Upright gear shaft that two opposed racks turn through 190°, carrying a table on top. Heights in mm above the housing's base.

- Racks: module 0.8, 20°, reference lines 6.0 either side of the shaft's axis, centred at height 15.5, up to 7 wide at the rolling line. 18.6 of travel gives 190°. Each pushes with 124 N.
- Upper bearing, 20 x 32 x 7, from 26 to 33: carries all thrust. The table's spigot fills its bore down to 29.8.
- Lower bearing, 8 x 16 x 5, from 3 to 8: stays in the housing when the shaft is lifted out.
- Table fixing: six M3 screws on radius 6.25, tips at 25; a 2 x 6 pin at radius 7.75, 30° from a screw. Torque 1.25 N m, tilt 2.4 N m.
- Clocking: at mid-travel the middle of a tooth gap in each rack faces the shaft's axis, and a table screw lies in line with each of these gaps. The pin is 30° anticlockwise from one of these two screws, seen from above.
- Room: 17 diameter up to 24, then 28 up to the bearing.
- A clear passage of at least 4 through the middle.
- 10,000 a year.

Travel of 18.6 mm for 190° fixes the pitch radius at 5.6 mm: 14 teeth of module 0.8. The racks' lines lie at 6.0, so the teeth are shifted by half a module, which also avoids the undercut that 14 plain teeth would have.

The 5 mm hole leaves 1.5 mm of wall in the 8 mm lower journal. That journal is a sliding fit, so the shaft lifts out. The 20 mm head is a light press in the upper bearing, above a 23 mm flange that takes upward pull.

Teeth 11 mm long reach 2 mm past the racks on each side at the rolling line. Between them and the flange a groove, 9.2 mm across and so below the tooth roots, gives a gear shaper its run-out; a hob couldn't get in there. Torsion in this neck is only about 9 MPa, and the tilt bends it with about 100 N x 19 mm / 70 mm³ = 27 MPa. 16MnCr5 is turned, toothed, case hardened on the teeth and ground on both journals.

CAD program (CadQuery, mm):

```python
"""Pinion. Drawn at its height in the body."""

import math
import cadquery as cq

DRILL_POINT = 140
EDGE = 0.3  # broken edges and small lead-ins
LEAD_IN = 0.5
UPPER_Z = 26
LOWER_W = 5
LOWER_Z = 3
CAVITY_Z = LOWER_Z + LOWER_W
SHOULDER_Z = CAVITY_Z + 0.3  # the journal slides in the lower bearing and its shoulder stands clear: only the upper one locates the pinion
MODULE, TEETH, SHIFT, PRESSURE_ANGLE, BACKLASH = 0.8, 14, 0.5, 20, 0.05  # the shift brings the teeth out to the racks' lines, 6.0 from the axis
PITCH_R = MODULE * TEETH / 2
TIP_R = PITCH_R + MODULE * (1 + SHIFT)
ROOT_R = TIP_R - 2.25 * MODULE
RACK_PITCH = math.pi * MODULE
THROUGH_D = 5
GEAR_Z0, GEAR_Z1, NECK_D, NECK_R = 10, 21, 9.2, 0.6
FLANGE_D, FLANGE_Z, JOINT_Z = 23, 24.5, 29.5
JOURNAL_END_Z, JOURNAL_D, HEAD_D = 3.5, 7.99, 20.01  # the journal is g6 and slides, the head is k5
PIN_R = 7.75
PIN_ANGLE = 30
PIN_HOLE_D = 2.02
PIN_HOLE_L = 3.6
TABLE_M = 3
TABLE_SCREWS = 6
TABLE_SCREW_R = 6.25


def polar(radius, angle):
    return radius * math.cos(math.radians(angle)), radius * math.sin(math.radians(angle))


TABLE_SCREW_POINTS = [polar(TABLE_SCREW_R, k * 360 / TABLE_SCREWS) for k in range(TABLE_SCREWS)]
PIN_POINT = polar(PIN_R, PIN_ANGLE)


def point_length(d):
    return d / 2 / math.tan(math.radians(DRILL_POINT / 2))


def turned(profile):
    """A solid of revolution about z from (radius, z) corners."""
    return cq.Workplane("XZ").polyline(profile).close().revolve(360, (0, 0, 0), (0, 1, 0))


def drilled(d, depth):
    """The room of a blind hole, down from z = 0, with the drill's point."""
    return turned([(0, 1), (d / 2, 1), (d / 2, -depth), (0, -depth - point_length(d))])


def gear_section():
    """The pinion's involute teeth, the first one on +x."""
    angle = math.radians(PRESSURE_ANGLE)
    base_r = PITCH_R * math.cos(angle)
    at_base = (RACK_PITCH / 2 + 2 * SHIFT * MODULE * math.tan(angle) - BACKLASH) / (2 * PITCH_R) + math.tan(angle) - angle
    rolls = [math.sqrt((TIP_R / base_r) ** 2 - 1) * k / 5 for k in range(6)]
    flank = [(base_r * math.hypot(1, t), math.degrees(at_base - t + math.atan(t))) for t in rolls]

    # the root fillets run from the root circle to the radial foot of each flank
    fillet_r = 0.3 * MODULE
    foot_r = math.sqrt((ROOT_R + fillet_r) ** 2 - fillet_r**2)
    foot_angle = math.degrees(at_base)
    root_angle = foot_angle + math.degrees(math.asin(fillet_r / (ROOT_R + fillet_r)))

    pitch = 360 / TEETH
    gear = cq.Workplane("XY", origin=(0, 0, GEAR_Z0)).moveTo(*polar(ROOT_R, root_angle - pitch))
    for k in range(TEETH):
        mid = k * pitch
        rising = [polar(r, mid - a) for r, a in flank]
        falling = [polar(r, mid + a) for r, a in reversed(flank)]
        gear = (
            gear.threePointArc(polar(ROOT_R, mid - pitch / 2), polar(ROOT_R, mid - root_angle))
            .tangentArcPoint(polar(foot_r, mid - foot_angle), relative=False)
            .lineTo(*rising[0])
            .spline(rising[1:], includeCurrent=True)
            .threePointArc(polar(TIP_R, mid), falling[0])
            .spline(falling[1:], includeCurrent=True)
            .lineTo(*polar(foot_r, mid + foot_angle))
            .tangentArcPoint(polar(ROOT_R, mid + root_angle), relative=False)
        )
    return gear.close()


gear_blank = turned([(0, GEAR_Z0), (TIP_R - LEAD_IN, GEAR_Z0), (TIP_R + EDGE, GEAR_Z0 + LEAD_IN + EDGE), (TIP_R + EDGE, GEAR_Z1), (0, GEAR_Z1)])
teeth = gear_section().extrude(GEAR_Z1 - GEAR_Z0).intersect(gear_blank)

shaft = turned([
    (0, JOURNAL_END_Z), (JOURNAL_D / 2, JOURNAL_END_Z), (JOURNAL_D / 2, SHOULDER_Z), (NECK_D / 2, SHOULDER_Z), (NECK_D / 2, FLANGE_Z), (FLANGE_D / 2, FLANGE_Z),
    (FLANGE_D / 2, UPPER_Z), (HEAD_D / 2, UPPER_Z), (HEAD_D / 2, JOINT_Z), (0, JOINT_Z)])
shaft = shaft.faces("<Z or >Z").edges().chamfer(EDGE)
neck_rim = cq.selectors.BoxSelector(
    (-NECK_D / 2 - 0.1, -NECK_D / 2 - 0.1, FLANGE_Z - 0.1),
    (NECK_D / 2 + 0.1, NECK_D / 2 + 0.1, FLANGE_Z + 0.1),
    boundingbox=True,
)
shaft = shaft.edges(neck_rim).fillet(NECK_R)

pin_hole = drilled(PIN_HOLE_D, PIN_HOLE_L).translate((*PIN_POINT, JOINT_Z))
pinion = (
    shaft.union(teeth)
    .faces(">Z").workplane(origin=(0, 0, JOINT_Z))
    .hole(THROUGH_D)
    .pushPoints(TABLE_SCREW_POINTS)
    .hole(TABLE_M, JOINT_Z - FLANGE_Z + NECK_R)
    .cut(pin_hole)
)

# lead-ins of the screw and pin holes, and of the bore at the journal's end
pinion = pinion.faces(">Z").edges("%CIRCLE").filter(lambda e: 2 * e.radius() < TABLE_M + EDGE).chamfer(EDGE)
pinion = pinion.faces("<Z").edges("%CIRCLE").filter(lambda e: 2 * e.radius() < THROUGH_D + EDGE).chamfer(EDGE)

result = pinion
```
